Design the lid of an oil-filled, three-stage spur gear reducer, 80 a year, the same for left and right drives. Its line of shafts rises at 25 degrees from the axle. Measured from the output axis along that line, shafts stand at 0, 105, 190 and 259 mm. Their bearings start at the joint face: 80 mm outside and 13 mm wide on the first, 52 x 15 on the next two, and 40 x 12 on the last, though that one starts 3 mm in and ends at 15 mm. The output also needs a 72 x 8 seal, ending 22 mm from the joint. A separate cover closes the other three, and its spigots reach 6.7 mm into their bores to hold the bearings' outer rings. The case has M8 threads at (31, ±96), (−82, ±59), (150, ±92), (291, ±79) and (344, 0), and 8 mm dowels at (75, 96) and (215, −88). Tooth forces reach 8 kN.

Grey iron, sand-cast, damps gear noise and bores cleanly, and 80 a year repay a pattern. A 10 mm plate with ears follows the case's joint. A raised spine, 22 mm above the joint, carries the bearings where the forces act.

All bearing seats are bored in one set-up, so the shafts stay parallel. The output seat is 13.3 mm deep, which leaves its bearing 0.3 mm of end play. The other three bores go right through and are closed by the cover, on six M6 threads.

One dowel fits a round hole. The other fits a slot 9 mm long that points at the first, so it fixes only the angle and any lid fits any case.

Two drain holes, threaded M10 x 1, lie 84 mm from the output axis, mirrored about the line of shafts. On either drive one is at the bottom, and the other sets the oil level. Two M16 x 1.5 threads serve filler and plug in the same way.

CAD program (FreeCAD, mm):

```python
"""Reducer lid: x runs from the output axis along the line of shafts, and z away from the case, with the joint face at z = 96."""

import math

import FreeCAD as App
import Part
from FreeCAD import Vector

PITCH = {3: 0.5, 4: 0.7, 5: 0.8, 6: 1, 8: 1.25, 10: 1.5, 12: 1.75, 16: 2}
CORE = {3: 2.5, 4: 3.3, 5: 4.2, 6: 5, 8: 6.8, 10: 8.5, 12: 10.2, 16: 14}
CLEAR = {3: 3.4, 4: 4.5, 5: 5.5, 6: 6.6, 8: 9, 10: 11, 12: 13.5, 16: 17.5}
DRAFT, CAST_R = 1.5, 4
REDUCER_TILT = 25
PINION = 17
MODULE = {"first": 1.5, "second": 2, "output": 2.5}
TEETH = {"first": 75, "second": 68, "output": 67}
CENTRES = {stage: MODULE[stage] * (PINION + TEETH[stage]) / 2 for stage in MODULE}
THIRD_S = CENTRES["output"]
SECOND_S = THIRD_S + CENTRES["second"]
INPUT_S = SECOND_S + CENTRES["first"]
CASE_R = 100
CASE_TAIL_R = 84
CASE_FLOOR = 10
SPLIT_Z = 96
LID_Z = 118
SPINE_R = 52
SPINE_TAIL_R = 40
BAR_S = 135
BAR_T = 57
BAR_R = 17
EAR_D = 20
SPOT_D = 15
B6205, B6203, B61911 = (25, 52, 15), (17, 40, 12), (55, 80, 13)
OUTPUT_SEAL = (55, 72, 8)
END_PLAY = 0.3
CAP_SCREWS = [(THIRD_S - 32, 0), (INPUT_S + 32, 0), *[(s, t) for s in (147, 227) for t in (-27, 27)]]
DOWEL_D = 8
DOWEL_SLOT_L = 9
PLUG_D = 16
DRAIN_D = 10
DRAIN_R = 84


def polar(r, degrees, about=(0, 0)):
    return about[0] + r * math.cos(math.radians(degrees)), about[1] + r * math.sin(math.radians(degrees))


def stepped(start, steps, edge=0.5, inside=False):
    """The (r, z) outline of a shaft or a bore from its steps (diameter, end), every outside corner chamfered."""
    way, points = (1 if inside else -1), []
    for k, (d, end) in enumerate(steps):
        r = d / 2
        drop = [way * (steps[j][0] - d) / 2 if 0 <= j < len(steps) else 2 * edge for j in (k - 1, k + 1)]
        first, last = (min(edge, max(v, 0)) if v > 0.2 else 0 for v in drop)
        points += [(r + way * first, start), (r, start + first), (r, end - last), (r + way * last, end)]
        start = end
    return [p for p, q in zip(points, [None, *points]) if q is None or math.dist(p, q) > 1e-6]


def half_section(outside):
    """The face between an (r, z) outline and the z axis, to be revolved about z."""
    points = [*outside, (0, outside[-1][1]), (0, outside[0][1]), outside[0]]
    return Part.Face(Part.makePolygon([Vector(r, 0, z) for r, z in points]))


def outline(discs, z, inset=0):
    """The wire of arcs and tangents that runs counter-clockwise round discs (centre, radius); a negative radius rounds an inner corner."""
    following = discs[1:] + discs[:1]
    normals = []
    for ((s0, t0), r0), ((s1, t1), r1) in zip(discs, following):
        ratio = round((r0 - r1) / math.hypot(s1 - s0, t1 - t0), 12)
        normals.append(math.degrees(math.atan2(t1 - t0, s1 - s0) - math.acos(ratio)))
    edges = []
    for k, (centre, r) in enumerate(discs):
        start, end = normals[k - 1], normals[k]
        turn = (end - start) % 360 if r > 0 else -((start - end) % 360)
        a, b, c = (Vector(*polar(r - inset, start + part * turn, centre), z) for part in (0, 0.5, 1))
        edges.append(Part.Arc(a, b, c).toShape())
        next_centre, next_r = following[k]
        d = Vector(*polar(next_r - inset, end, next_centre), z)
        if c.distanceToPoint(d) > 1e-6:
            edges.append(Part.LineSegment(c, d).toShape())
    return Part.Wire(edges)


def drafted(plan, z, height):
    """A part of a casting that narrows upward from its plan at z."""
    inset = height * math.tan(math.radians(DRAFT))
    return Part.makeLoft([outline(plan, z), outline(plan, z + height, inset)], True, True)


def drilled(s, t, d):
    """A hole right through the lid."""
    return Part.makeCylinder(d / 2, LID_Z - SPLIT_Z + 2, Vector(s, t, SPLIT_Z - 1))


def tapped(s, t, z, d, depth):
    """A blind thread, drilled three pitches deeper."""
    drill = depth + 3 * PITCH[d]
    return [Part.makeCylinder(CORE[d] / 2, drill, Vector(s, t, z - drill)),
            Part.makeCylinder(d / 2, depth, Vector(s, t, z - depth))]


def on_wall(s, side):
    return s, side * round(CASE_R + 1 - (CASE_R - CASE_TAIL_R) * s / INPUT_S)


HEAD_EARS, TAIL_EARS = (72, 144, 216, 288), (-68, 0, 68)
LID_SCREWS = [*[polar(CASE_R + 1, a) for a in HEAD_EARS], *[polar(CASE_TAIL_R + 1, a, (INPUT_S, 0)) for a in TAIL_EARS], on_wall(150, 1), on_wall(150, -1)]
DOWELS = [on_wall(75, 1), on_wall(215, -1)]
DOWEL_LINE = (Vector(*DOWELS[1], 0) - Vector(*DOWELS[0], 0)).normalize()
BAR_ENDS = [(BAR_S, -BAR_T), (BAR_S, BAR_T)]
DRAINS = [polar(DRAIN_R, side * (90 + REDUCER_TILT)) for side in (-1, 1)]  # on either drive one lies lowest and drains; the other sets the oil's level, 49 above the axle
CAP_THREAD = 13
SPOT_Z = SPLIT_Z + CASE_FLOOR - 1.5


def inner_corners(ear, r):
    """The centres of the fillets before and after an ear on the case's wall."""
    s, t = ear
    reach = EAR_D / 2 + r
    if 0 <= s <= INPUT_S:  # on a straight wall
        lean = math.copysign(90 - math.degrees(math.asin((CASE_R - CASE_TAIL_R) / INPUT_S)), t)
        out = polar(1, lean)
        rise = r - (s * out[0] + t * out[1] - CASE_R)
        run = math.sqrt(reach ** 2 - rise ** 2)
        return [polar(way * run, lean + 90, polar(rise, lean, ear)) for way in (-1, 1)]
    centre, wall = ((0, 0), CASE_R + r) if s < 0 else ((INPUT_S, 0), CASE_TAIL_R + r)
    d = math.dist(ear, centre)
    angle = math.degrees(math.atan2(t - centre[1], s - centre[0]))
    swing = math.degrees(math.acos((d ** 2 + wall ** 2 - reach ** 2) / (2 * d * wall)))
    return [polar(wall, angle + way * swing, centre) for way in (-1, 1)]


def joint_plan():
    ears = sorted(LID_SCREWS + DOWELS, key=lambda ear: math.atan2(ear[1], ear[0] - INPUT_S / 2))
    plan = []
    for ear, following in zip(ears, ears[1:] + ears[:1]):
        before, after = inner_corners(ear, 6)
        plan += [(before, -6), (ear, EAR_D / 2), (after, -6)]
        if min(ear[0], following[0]) < 0:
            plan.append(((0, 0), CASE_R))
        elif max(ear[0], following[0]) > INPUT_S:
            plan.append(((INPUT_S, 0), CASE_TAIL_R))
    return plan


def boss_plan():
    r = 5
    lean = math.asin((SPINE_R - SPINE_TAIL_R) / INPUT_S)

    def corner(way, side):
        s = BAR_S + way * (BAR_R + r)
        return (s, side * (SPINE_R + r - s * math.sin(lean)) / math.cos(lean)), -r

    return [((INPUT_S, 0), SPINE_TAIL_R),
            corner(1, 1), ((BAR_S, BAR_T), BAR_R), corner(-1, 1),
            ((0, 0), SPINE_R),
            corner(-1, -1), ((BAR_S, -BAR_T), BAR_R), corner(1, -1)]


def lid_casting():
    floor = drafted(joint_plan(), SPLIT_Z, CASE_FLOOR)
    boss = drafted(boss_plan(), SPLIT_Z + CASE_FLOOR, LID_Z - SPLIT_Z - CASE_FLOOR)
    casting = floor.fuse(boss)
    # the edges round the foot of the boss
    ledge = next(face for face in casting.Faces if len(face.Wires) == 2)
    foot = [edge for wire in ledge.Wires if not wire.isSame(ledge.OuterWire) for edge in wire.Edges]
    return casting.makeFillet(CAST_R, foot)


CAPPED = {THIRD_S: B6205[1], SECOND_S: B6205[1], INPUT_S: B6203[1]}
LID_BORES = {0: stepped(SPLIT_Z, [(B61911[1], SPLIT_Z + B61911[2] + END_PLAY), (OUTPUT_SEAL[1], LID_Z)], inside=True),
             **{s: stepped(SPLIT_Z, [(d, LID_Z)], inside=True) for s, d in CAPPED.items()}}


def bores(table):
    return [half_section(section).revolve(Vector(0, 0, 0), Vector(0, 0, 1), 360).translated(Vector(s, 0, 0))
            for s, section in table.items()]


# set on the case with liquid sealant
lid = lid_casting()
lid = lid.cut(bores(LID_BORES))

holes = []
for s, t in LID_SCREWS:
    holes += [drilled(s, t, CLEAR[8]), Part.makeCylinder(SPOT_D / 2, 2, Vector(s, t, SPOT_Z))]

# the first dowel places the lid
holes.append(drilled(*DOWELS[0], DOWEL_D))

# the second clocks it, in a slot 8 H7 wide that points at the first
slot_ends = [Vector(*DOWELS[1], 0) + DOWEL_LINE * (way * (DOWEL_SLOT_L - DOWEL_D) / 2) for way in (-1, 1)]
slot = outline([((end.x, end.y), DOWEL_D / 2) for end in slot_ends], SPLIT_Z)
holes.append(Part.Face(slot).extrude(Vector(0, 0, CASE_FLOOR)))

# the upper one is the filler and takes the breather; all three wheels dip, and the input seal stays 40 above the oil
holes += [drilled(s, t, PLUG_D) for s, t in BAR_ENDS]

for s, t in DRAINS:
    holes += [drilled(s, t, DRAIN_D), Part.makeCylinder(SPOT_D / 2, 2, Vector(s, t, SPOT_Z))]
for s, t in CAP_SCREWS:
    holes += tapped(s, t, LID_Z, 6, CAP_THREAD)

result = lid.cut(holes).removeSplitter()
Part.show(result)
```
